A pull rod in each fork of a pallet truck swings the load roller down. This part joins the rod to the roller's lever. 600 a year.

The rod is 20 mm round with an M20 × 1 thread, and pulls with 29 kN at every lift. At the lever is a 20 mm pin between plates 36.2 apart. Two flanged bushes run on it, 23 outside, each with 15 of barrel and a 1.5 flange.

Room is tight. The fork's top sheet comes to 18.5 above the pin's centre. The lever's hub, radius 19, lies with its centre 36 from the pin, at 85° to 135° from the rod's direction as the lever swings. Screwing the rod in or out sets the fork's level, so allow some millimetres beyond the 24 that it is normally screwed in. Floor dust and damp reach it.

The sheet above and the hub below leave 18.5 and 17 round the pin, so the eye gets a radius of 16. Round a 23 bore that leaves 4.5 of wall. Spread evenly, 29,000/(2 × 4.5 × 32) is 101 MPa, but a thin ring also bends and sees several times that at its bore. So the part is milled from 42CrMo4 bar, already quenched and tempered, with no weld to soften it.

The bar is 32 square. Its width takes both bushes, and with their flanges comes to 35, leaving 0.6 beside each plate.

The shank ends 72 from the pin. It is tapped M20 × 1 for 32, so the rod's normal 24 leaves 8 for levelling, and 6 of wall remains round the thread. The drilled hole stops 34 short of the pin, so the eye stays solid behind the bushes. Next to the eye the neck is waisted by two arcs of radius 20. Chamfers of 1 lead the bushes in.

CAD program (CadQuery, mm):

```python
"""Rod eye."""

from math import cos, radians, sin, sqrt
import cadquery as cq

CRANK = 36
PIVOT = 20
BUSH_LEAD = 1
EYE_R = 16
ROD_W = 32
ROD_BUSH = (PIVOT, 23, 16.5, 30, 1.5)
ROD_END_L, ROD_END_NECK, ROD_THREAD, ROD_TAPPED, ROD_DRILLED = 72, 26, 20, 32, 38
EYE_PITCH = 1


def polar(r, angle, x=0, y=0):
    return x + r * cos(radians(angle)), y + r * sin(radians(angle))


pitch = EYE_PITCH

# The neck arcs run tangent into the eye and meet the flat sides at the shoulder
neck_r = CRANK - EYE_R
neck_x, neck_y = polar(CRANK, 90 + ROD_END_NECK)
waist_x, waist_y = polar(EYE_R, 90 + ROD_END_NECK)
shoulder_x = neck_x - sqrt(neck_r**2 - (neck_y - EYE_R) ** 2)

eye = (
    cq.Workplane("XY")
    .moveTo(-ROD_END_L, -EYE_R)
    .lineTo(shoulder_x, -EYE_R)
    .threePointArc((neck_x, neck_r - neck_y), (waist_x, -waist_y))
    .threePointArc((EYE_R, 0), (waist_x, waist_y))
    .threePointArc((neck_x, neck_y - neck_r), (shoulder_x, EYE_R))
    .lineTo(-ROD_END_L, EYE_R)
    .close()
    .extrude(ROD_W / 2, both=True)
)

# Bush bore, with a lead at both mouths
eye = eye.faces(">Z").workplane(origin=(0, 0, 0)).hole(ROD_BUSH[1])
eye = eye.edges(cq.selectors.RadiusNthSelector(0)).chamfer(BUSH_LEAD)

# Threaded hole in the rod end
eye = eye.faces("<X").workplane(origin=(-ROD_END_L, 0, 0)).hole(ROD_THREAD, ROD_TAPPED)
eye = eye.faces("<X").workplane(origin=(-ROD_END_L, 0, 0)).hole(ROD_THREAD - pitch, ROD_DRILLED)

result = eye
```
